A strap under the child's hand holds a prosthetic palm shell on. On the thumb's side it runs through a buckle loop, and this short piece ties that loop to the shell. Datum: the shell's rim; lengths are measured ahead of the wrist axis.

- Fixing: two bosses, 5 mm across and 0.9 mm high, at 26 and 44 mm, on a 45 degree flat whose middle is 19.5 mm above the rim. A screw with an 8 mm head closes each.
- Recess: 1.5 mm deep and 38.3 mm wide, from above that flat down the upright wall to the rim. The piece must lie flush in it.
- Loop: a 3 mm round bar, 3.5 mm below the rim, which must turn freely and never come off.
- Pull: 2 N m of wrist effort at 35 mm is 57 N on the strap, so about 29 N here.
- It lies against skin. Twelve a year.

The loop has to be captive without a seam or buckle of its own. So the tape goes down the wall, round the bar and back up on itself, and both screws pass through both layers. They shut the eye.

Two layers must fill a 1.5 mm recess, which fixes the tape at 0.75 mm. Plain nylon tape is used, as hooks would scratch the skin and make the fold thicker. It is 38 mm wide.

Each layer has two 5.2 mm holes, 18 mm apart, that hang on the 5 mm bosses. The pull goes into the bosses rather than the screws: 29 N on 2 × 5 × 0.9 mm is about 3 MPa. The screws squeeze the tape from 1.5 to 0.9 mm, until their heads meet the bosses.

The tape is cut and pierced by laser, which seals the edges against fraying, and is then folded round the loop.

The model, in build123d:

```python
"""Palm tab."""

import math
from build123d import *

ROOM_W, ROOM_H, ROOM_CUT, ROOM_R, SHOULDER = 29.5, 26.5, 14, 13, 45  # half width, height, the flat as a chamfer, its blends, its slope
TAPE_T = 1.5
PALM_TAPE_W = 38
TAB_T, LAYER_GAP = TAPE_T / 2, 0.02  # the tab is plain nylon tape: doubled, it is as thick as the strap
PALM_TAPE_X, TAPE_WRAP = 35, 20  # the palm strap's middle; degrees that its ends run on past the flats. Both lie sunk flush in the wall
SCREW_X = (26, 44)
TAPE_HOLE_D = 5.2
LOOP_D = 3
LOOP_Z = -3.5
BLEND_L = ROOM_R * math.tan(math.radians(SHOULDER / 2))  # what each blend takes off the room's leg, flat and crown
LEG_Z, FLAT_L, CROWN_W = ROOM_H - ROOM_CUT - BLEND_L, math.hypot(ROOM_CUT, ROOM_CUT) - 2 * BLEND_L, 2 * (ROOM_W - ROOM_CUT - BLEND_L)
SEAT_R = ROOM_R + TAPE_T


def polar(radius, degrees, centre=(0, 0)):
    return centre[0] + radius * math.cos(math.radians(degrees)), centre[1] + radius * math.sin(math.radians(degrees))


def screw_seats(side):
    """The feet of the two screw bosses on one side's flat, with Z toward the wearer's hand."""
    return [Pos(x, side * (ROOM_W - ROOM_CUT / 2), ROOM_H - ROOM_CUT / 2) * Rot(side * (90 + SHOULDER), 0, 0) * Pos(0, 0, -TAPE_T) for x in SCREW_X]


def ribbon(start, heading, moves, t=TAPE_T):
    """The edge of a tape, walked along its middle: a number runs straight, (degrees to the left, inside radius) bends."""
    here, left, right = start, [], []
    for move in moves:
        if isinstance(move, tuple):
            turn, r = move[0], math.copysign(move[1] + t / 2, move[0])
            centre = polar(r, heading + 90, here)
            for edges, side in ((left, 1), (right, -1)):
                edges.append(Edge.make_three_point_arc(*(polar(r - side * t / 2, heading - 90 + turn * f, centre) for f in (0, 0.5, 1))))
            heading += turn
            here = polar(r, heading - 90, centre)
        else:
            there = polar(move, heading, here)
            for edges, side in ((left, 1), (right, -1)):
                edges.append(Edge.make_line(*(polar(side * t / 2, heading + 90, p) for p in (here, there))))
            here = there
    return Face(Wire([*left, Edge.make_line(left[-1] @ 1, right[-1] @ 1), *right, Edge.make_line(right[0] @ 0, left[0] @ 0)]))


def down_the_wall(side, t):
    """The moves of a tape t thick on the floor of its recess, from its upper end to the top of the leg."""
    return [(-side * TAPE_WRAP, SEAT_R - t), FLAT_L, (-side * SHOULDER, SEAT_R - t)]


def tape_section(side, moves, t):
    rise = SHOULDER + TAPE_WRAP
    y, z = polar(SEAT_R - t / 2, rise, (CROWN_W / 2, ROOM_H - ROOM_R))
    return Plane.YZ.offset(PALM_TAPE_X) * ribbon((side * y, z), side * rise - 90, moves, t)


def tab_moves():
    """The short strap: down the thumb-side wall, round the loop's bar, and back up on itself, so that both screws shut its eye."""
    r, mid = LOOP_D / 2, (LOOP_D + TAB_T) / 2
    slant = (LOOP_D - LAYER_GAP - 2 * mid * (1 - math.sqrt(0.5))) * math.sqrt(2)
    rise = TAB_T + (2 * mid + slant) * math.sqrt(0.5)
    eye = [LEG_Z - LOOP_Z, (180, r), TAB_T, (45, r), slant, (-45, r), LEG_Z - LOOP_Z - rise]
    return [*down_the_wall(-1, TAB_T), *eye, *reversed(down_the_wall(1, 2 * TAB_T + LAYER_GAP))]


side = -1
moves = tab_moves()
t = TAB_T

with BuildPart() as tape:
    extrude(tape_section(side, moves, t), amount=PALM_TAPE_W / 2, both=True)
    with Locations(*screw_seats(side)):
        Cylinder(TAPE_HOLE_D / 2, 4 * TAPE_T, mode=Mode.SUBTRACT)

result = tape.part
```
